- Keeps a fibre-optic plug's polished end clean until it is plugged in; pulled off and refitted by hand.
- Datum: the tip of the plug's nose, x rearward.
- Nose: 9.54 × 4.94 mm, front edges chamfered 0.3. Its sides have channels 3.0 high, so only top and bottom are good to grip.
- Key on top, 2.5 wide and 0.65 high, from x = 0.4 to 7.
- The polished ferrule, 6.4 × 2.5, stands 1.0 mm out of the tip. Nothing may touch it.
- A spring-loaded sleeve, 12.3 × 7.6, begins at x = 7.4 and must not be pushed.
- 150,000 a year; thrown away or kept in a pocket.

The cap must hold the nose and stay off the glass. The socket is 9.84 × 5.24 mm with a keyway and ends 0.1 mm before the sleeve. At the nose tip it narrows to 3.9 high, so ledges stop the cap there, and a clear room runs on 5 mm ahead of the tip.

Gripping on the whole socket would make the fit depend on every wall. Four small ribs, two above and two below, press 0.07 mm into the nose instead. They sit 2.5 mm either side of the middle, clear of the key, and have 1.5 mm ramps toward the mouth.

Outside it is 13.2 × 8.4 and 14 long, a little larger than the sleeve, so fingers find it first. A cross rib on the key's side gives them an edge and shows which way is up. Black polypropylene is cheap and flexes with the ribs. One core forms the socket and draws out of the mouth; the tip is cored too, which leaves an end wall of 1.7 mm.

The part in CadQuery (millimetres):

```python
"""Dust cap."""

import cadquery as cq

DRAFT, PLAY, SLIDE_PLAY, CORNER = 0.5, 0.2, 0.3, 0.3
NOSE_W = 9.54
NOSE_H = 4.94
KEY_W = 2.5
KEY_H = 0.65
SLEEVE_H = 7.6
CROWN = 0.35
CAP_MOUTH, CAP_L, CAP_W, CAP_H = 7.3, 14.0, 13.2, 8.4
TIP_L, TIP_W, TIP_H = 3.7, 4.6, 2.6
RIB_X, RIB_L, RIB_W, RIB_H = 1.6, 1.5, 9.0, 0.7
GRIP_Y, GRIP_D, GRIP_L, GRIP_RAMP, GRIP_BITE = 2.5, 0.8, 6.0, 1.5, 0.07
ROOM_H, ROOM_L, CAP_WALL = 3.9, 2.5, 1.7


def across(x):
    return cq.Workplane("YZ", origin=(x, 0, 0))


def rect(w, h, r):
    return cq.Sketch().rect(w, h).vertices().fillet(r).reset()


def barrel(w, h):
    """A section with flat top and bottom and crowned sides."""
    corner = w / 2 - CROWN * (h / SLEEVE_H) ** 2
    return (
        cq.Sketch()
        .arc((corner, -h / 2), (w / 2, 0.0), (corner, h / 2))
        .segment((corner, h / 2), (-corner, h / 2))
        .arc((-corner, h / 2), (-w / 2, 0.0), (-corner, -h / 2))
        .segment((-corner, -h / 2), (corner, -h / 2))
        .assemble()
        .vertices()
        .fillet(CORNER)
        .reset()
    )


def cap_bore():
    """A socket with a keyway, ledges that meet the housing's tip, and clear room round the ferrule's face."""
    end = CAP_MOUTH - CAP_L + CAP_WALL
    room = (
        across(end)
        .placeSketch(
            rect(TIP_W, TIP_H - 1, CORNER + PLAY),
            rect(NOSE_W - PLAY, ROOM_H - PLAY, CORNER + PLAY).moved(cq.Location(cq.Vector(0, 0, -ROOM_L - end))),
            rect(NOSE_W, ROOM_H, CORNER + PLAY).moved(cq.Location(cq.Vector(0, 0, -end))),
        )
        .loft(ruled=True)
    )
    socket = (
        across(0)
        .placeSketch(rect(NOSE_W + SLIDE_PLAY, NOSE_H + SLIDE_PLAY, CORNER + PLAY))
        .extrude(CAP_MOUTH, taper=-DRAFT)
    )
    keyway = (
        across(0)
        .center(0, NOSE_H / 2)
        .placeSketch(rect(KEY_W + 2 * SLIDE_PLAY, 2 * (KEY_H + SLIDE_PLAY), PLAY))
        .extrude(CAP_MOUTH, taper=-DRAFT)
    )
    return room.union(socket).union(keyway)


tip, grip_z = CAP_MOUTH - CAP_L, (NOSE_H + GRIP_D) / 2 - GRIP_BITE
grip = (
    cq.Workplane("XY")
    .polyline([(0, 0), (0, GRIP_D / 2), (GRIP_L - GRIP_RAMP, GRIP_D / 2), (GRIP_L, PLAY / 2), (GRIP_L, 0)])
    .close()
    .revolve(360, (0, 0, 0), (1, 0, 0))
)

cap = (
    across(tip)
    .placeSketch(barrel(TIP_W, TIP_H), barrel(CAP_W, CAP_H).moved(cq.Location(cq.Vector(0, 0, TIP_L))))
    .loft(ruled=True)
)
cap = cap.union(across(tip + TIP_L).placeSketch(barrel(CAP_W, CAP_H)).extrude(CAP_L - TIP_L))
# cross rib on the key's side
cap = cap.union(cq.Workplane("XY", origin=(RIB_X, 0, CAP_H / 2)).box(RIB_L, RIB_W, 2 * RIB_H))
cap = cap.cut(cap_bore())
for y in (-GRIP_Y, GRIP_Y):  # ramped ribs that grip the nose
    for z in (grip_z, -grip_z):
        cap = cap.union(grip.translate((0, y, z)))

result = cap
```
